- 2,000 a year, for the hand lever of a lifting magnet: the outer half, which carries a rubber grip and shields a push button.
- Datum: distances along the lever from its pivot.
- Stem: ground to 30.04 from 112 to 164, ending at 165. The joint must not work loose.
- Grip: rubber with a 34 bore, pushed on from the inner end to cover 161 to 290, where it needs a stop.
- Button: a collar of 28.2 slides inside between 258 and 286. A 27 dome stands at 370 and is pushed in by 20.
- A knock on the lever's end must not push the button more than 8. The thumb must still follow it in, from the side that faces up when the magnet is on.
- A hand pulls with up to 400 N at 225.
- Damp, and handled all day.

Standard tube of 1 1/2 x 3/16 inch has a bore of 28.575, which already guides the 28.2 collar, so most of the inside stays as bought. The material is S355.

At the inner end the bore is ground to 30.00. On a 30.04 stem this gives about 35 MPa of contact pressure. Over 50 mm, with friction of 0.12, it holds some 20 kN, so no pin or screw is needed.

The outside is turned to 35 under the grip, which stretches the rubber by 1. It steps up to 38 at 290, and that shoulder stops the grip. The end is bored to 32, which clears the dome by 2.5.

The tube ends at 362, so a flat knock stops after 8 mm. From 322 outwards the side for the thumb is cut away, just past the middle; the rest is the guard. The tube is chromed.

The model, in FreeCAD:

```python
"""Handle tube. Its end is cut half away for the thumb; the other half guards the button against knocks."""

import math
import FreeCAD as App
import Part
from FreeCAD import Vector

LEAD_IN = 0.5
STEM_D = 30
STEM_END = 165
TUBE_D, TUBE_START, TUBE_END = 35, 113, 362
TUBE_NOSE_D, TUBE_NOSE_R = 32, 9
TUBE_BORE = 28.575  # 1 1/2 x 3/16 inch tube
GUARD_D, GUARD_BORE, GUARD_START, GUARD_BORE_START = 38, 32, 290, 300
GUARD_GROOVE_AT, GUARD_GROOVE_WIDTH, GUARD_GROOVE_DEPTH = 297.5, 1.1, 0.5
GUARD_CUT_AT, GUARD_CUT_PAST, GUARD_ROOT_R, GUARD_TIP_R = 322, 3, 2.286, 10


def polyline(*points):
    """The edges through these (x, z) points."""
    return Part.makePolygon([Vector(x, 0, z) for x, z in points]).Edges


def arc(*points):
    """The arc through these three (x, z) points."""
    return Part.Arc(*[Vector(x, 0, z) for x, z in points]).toShape()


def tube_outside():
    nose = math.sqrt(TUBE_NOSE_R**2 - (TUBE_NOSE_R - (TUBE_D - TUBE_NOSE_D) / 2)**2)
    return [(TUBE_NOSE_D / 2, TUBE_START), (TUBE_D / 2, TUBE_START + nose), (TUBE_D / 2, GUARD_START), (GUARD_D / 2, GUARD_START),
            (GUARD_D / 2, TUBE_END - LEAD_IN), (GUARD_D / 2 - LEAD_IN, TUBE_END)]


def tube_mouth():
    return [(GUARD_BORE / 2 + LEAD_IN, TUBE_END), (GUARD_BORE / 2, TUBE_END - LEAD_IN), (GUARD_BORE / 2, GUARD_BORE_START), (TUBE_BORE / 2, GUARD_BORE_START - 3)]


def tube_seat():
    return [(TUBE_BORE / 2, STEM_END), (STEM_D / 2, STEM_END), (STEM_D / 2, TUBE_START + LEAD_IN), (STEM_D / 2 + LEAD_IN, TUBE_START)]


nose, *barrel = tube_outside()
x, z = barrel[0]
half = math.asin((z - TUBE_START) / TUBE_NOSE_R) / 2
nose_middle = (x - TUBE_NOSE_R * (1 - math.cos(half)), z - TUBE_NOSE_R * math.sin(half))
outline = polyline(*barrel, *tube_mouth(), *tube_seat(), nose) + [arc(nose, nose_middle, barrel[0])]
part = Part.Face(Part.Wire(outline)).revolve(Vector(0, 0, 0), Vector(0, 0, 1), 360)

groove_base = Vector(0, 0, GUARD_GROOVE_AT)
groove = Part.makeCylinder(GUARD_D / 2 + GUARD_GROOVE_DEPTH, GUARD_GROOVE_WIDTH, groove_base)
groove = groove.cut(Part.makeCylinder(GUARD_D / 2 - GUARD_GROOVE_DEPTH, GUARD_GROOVE_WIDTH, groove_base))
part = part.cut(groove)

# The cut's side, rounded at its root and at the guard's tip
side = -GUARD_CUT_PAST
root_in = GUARD_ROOT_R * (1 - math.sqrt(0.5))
tip_in = GUARD_TIP_R * (1 - math.sqrt(0.5))
root_start, root_end = (side, GUARD_CUT_AT + GUARD_ROOT_R), (side + GUARD_ROOT_R, GUARD_CUT_AT)
tip_start, tip_end = (side - GUARD_TIP_R, TUBE_END), (side, TUBE_END - GUARD_TIP_R)
outline = [
    arc(root_start, (side + root_in, GUARD_CUT_AT + root_in), root_end),
    *polyline(root_end, (GUARD_D, GUARD_CUT_AT), (GUARD_D, TUBE_END + 1), (-GUARD_D, TUBE_END + 1), (-GUARD_D, TUBE_END), tip_start),
    arc(tip_start, (side - tip_in, TUBE_END - tip_in), tip_end),
    *polyline(tip_end, root_start),
]
cut = Part.Face(Part.Wire(outline)).translated(Vector(0, -GUARD_D, 0)).extrude(Vector(0, 2 * GUARD_D, 0))
part = part.cut(cut)

result = part.removeSplitter()
Part.show(result)
```
